A rod aerial stands on a thin plastic ledge at each side of the robot, and the ledge can't carry it alone. Design the support below; one design should serve both sides, 120 a year.

The origin is on top of the steel beam underneath, plumb below the point where the aerial's axis meets the ledge. The aerial stands square to the ledge, so it leans outward by 2°. x points outward, y forward. The ledge is 3 mm ABS. Its underside is 89 up at the axis and falls outward by 2°; the skin's outer wall starts at x 22. Four M3 screws come down through the aerial's foot and the ledge on a 23.6 mm circle, at 45° to x and y, and a thin lead comes down the middle and must get inboard about 62 up. The beam reaches from x −37 to 6, and back to y −32. It has a 4.5 mm hole at x −3, y −23, reached from below. A bolt head, 13 across, stands on it at x −9, y 6.

Aerial and foot weigh 0.25 kg, centred 150 above the ledge. Allow 3 g. Spray and dust.

The load has to get from a sloping ledge down to a flat beam, past a bolt head. A strip of 3 mm 5052, laser cut and bent to a C, does that in one piece. Its top bend follows the 2°, so it lies flat under the ledge and can be bonded there as well as screwed.

The upright is 64 wide with a gap of 28 in the middle, up to 69 high. The gap clears the bolt head, whose edge is 12.5 from centre, and lets the lead through. Two legs of 18 remain, each with its own foot.

Only one foot meets a hole in the beam. Both have a hole for a clinched M4 nut, so the same plate turned round fits the other side.

At 3 g the aerial pushes with 7.4 N, 240 above the foot. If the screwed leg took all of it, 1,770 N mm on 27 mm³ would give 65 MPa.

The part in OpenSCAD (millimetres):

```openscad
/* Aerial plate. Takes the aerial's screws under the right ledge and stands on the caster beam; the left one is the same, turned round.

x runs from the robot's middle and z from the floor: the point on the beam plumb below the aerial's seat lies at x 229, y 0, z 190. */

$fn = 96;
eps = 0.01;

SIDES = [-1, 1];  // left, right
CLEAR = 3.4;  // M3
CLINCH_HOLE = 5.4;  // M4
SHELL = 3;  // wall of all formed shells
WALL_X = 208;
BULGE_X = 254;
LEDGE_Z = 283;
LEDGE_LEAN = 2;
AERIAL_X = 229;
AERIAL_SCREW_R = 11.8;
PLATE = 3;
BEAM_T = 6;
TUBE = 25;
RAIL_Z = 159;
BEAM_Z = RAIL_Z + TUBE;
BEAM_TOP = BEAM_Z + BEAM_T;
AERIAL_GROMMET_D = 6;
AERIAL_WEB_X = 200;

// foot: x of its screw, offset from the aerial, width
screw = 226;
offset_y = 23;
width = 18;
half = offset_y + width / 2;

seat_z = LEDGE_Z - (AERIAL_X - WALL_X) * tan(LEDGE_LEAN);
along = [cos(LEDGE_LEAN), -sin(LEDGE_LEAN)];  // the ledge's slope in x, z
up = [sin(LEDGE_LEAN), cos(LEDGE_LEAN)];  // square to the ledge
tip = [AERIAL_X, seat_z] - SHELL * up + 15.5 * along;
top = tip[1] + (tip[0] - AERIAL_WEB_X) * tan(LEDGE_LEAN);

function arc(centre, r, from, to, steps = 24) =
    [for (k = [0 : steps]) let (a = from + (to - from) * k / steps) centre + r * [cos(a), sin(a)]];

// The section of bent sheet, with an inner radius of one thickness.
module strip(t) {
    r = 2 * t;
    upper = [AERIAL_WEB_X + r, top - r * tan(LEDGE_LEAN) - r / cos(LEDGE_LEAN)];
    lower = [AERIAL_WEB_X + r, BEAM_TOP + r];
    polygon(concat(
        [tip],
        arc(upper, r, 90 - LEDGE_LEAN, 180),
        arc(lower, r, 180, 270),
        [[screw + 9, BEAM_TOP], [screw + 9, BEAM_TOP + t]],
        arc(lower, r - t, 270, 180),
        arc(upper, r - t, 180, 90 - LEDGE_LEAN),
        [tip - t * up]
    ));
}

// The room of a plain hole that goes in against the z axis.
module bore(d, depth) {
    translate([0, 0, -depth - eps])
        cylinder(d = d, h = depth + 2 * eps);
}

module seat_at() {
    translate([AERIAL_X, 0, seat_z])
        rotate([0, LEDGE_LEAN, 0])
            translate([0, 0, -SHELL])
                children();
}

difference() {
    rotate([90, 0, 0])
        linear_extrude(height = 2 * half, center = true)
            strip(PLATE);

    // the ledge is narrower than the web
    for (s = SIDES)
        translate([AERIAL_WEB_X - eps, s > 0 ? 25 : -half - eps, top - 10])
            cube([BULGE_X - AERIAL_WEB_X + eps, half - 25 + eps, 11]);

    // opening between the feet
    translate([AERIAL_WEB_X - eps, 0, 0])
        rotate([90, 0, 90])
            linear_extrude(height = 40 + eps)
                offset(r = 8) offset(delta = -8)
                    translate([width - half, BEAM_Z - 10])
                        square([2 * (half - width), top - 21 - (BEAM_Z - 10)]);

    seat_at() {
        bore(AERIAL_GROMMET_D, PLATE);
        for (a = [45 : 90 : 315])
            translate([AERIAL_SCREW_R * cos(a), AERIAL_SCREW_R * sin(a), 0])
                bore(CLEAR, PLATE);
    }

    for (s = SIDES)
        translate([screw, s * offset_y, BEAM_TOP + PLATE])
            bore(CLINCH_HOLE, PLATE);
}
```
